A flat DC motor spins a thin stirring wire in a sample tube. It needs a mount between the motor and two spacers in the measuring head. Take the motor's axis and the spacers' top faces as datum.

- Spacers: 6 mm across, at x = ±16.5, with M3 screws from above.
- Motor, standing on the mount with its shaft down: 24.4 mm across, 8.5 mm high, with a 6.2 mm centring boss. M2 threads at x = ±8.5 are 2.5 mm deep, and their screws are 3 mm long, put in from below.
- Below, a coupling 9 mm across turns 0.6 mm under the spacers' tops.
- The cover's ceiling is 10.1 mm above the datum, and its nearest side wall 22.4 mm from the axis.

The wire's tip, 48 mm below, scrapes the tube with up to 0.03 N. Vapour from the sample can rise into the head. We build 250 heads a year, each with one mount.

Height decides the form: 10.1 mm less the motor's 8.5 leaves 1.6 mm, so the mount is a flat strip. I laser-cut it from 0.91 mm stainless steel and tumble off the burrs. Stainless needs no coating against the vapour, and a flat part needs no tool.

The thickness also suits the motor screws. Of their 3 mm, 2.1 mm enters the motor, 0.4 mm short of the bottom. In sheet under 0.5 mm they would jam there before clamping.

A 6.4 mm hole centres the motor by its boss, so the shaft lines up without adjustment. The M2 screws get 2.3 mm holes, the spacers' screws 3.2 mm.

The strip is 41 x 14 mm. Its ends reach 4 mm past the spacer screws' centres and stay 1.9 mm clear of the cover. Beside the boss hole 7.6 mm of width remains. The wire bends that with 0.03 x 48 = 1.4 N·mm; over 7.6 x 0.91² / 6 = 1.05 mm³ that is 1.4 MPa.

CAD program (OpenSCAD, mm):

```openscad
// Motor plate.

$fn = 96;

M2_CLEAR = 2.3;
MOTOR_BOSS = 6.2;
MOTOR_SCREWS = [-8.5, 8.5];
PLATE = [41, 14];
PLATE_T = 0.91;
PLATE_R = 3;
PLATE_HOLE = 3.2;
POSTS = [-16.5, 16.5];

module holes(xs, d) {
    for (x = xs)
        translate([x, 0])
            circle(d = d);
}

linear_extrude(PLATE_T)
    difference() {
        offset(r = PLATE_R)
            square([PLATE[0] - 2 * PLATE_R, PLATE[1] - 2 * PLATE_R], center = true);
        holes([0], MOTOR_BOSS + 0.2);
        holes(MOTOR_SCREWS, M2_CLEAR);
        holes(POSTS, PLATE_HOLE);
    }
```
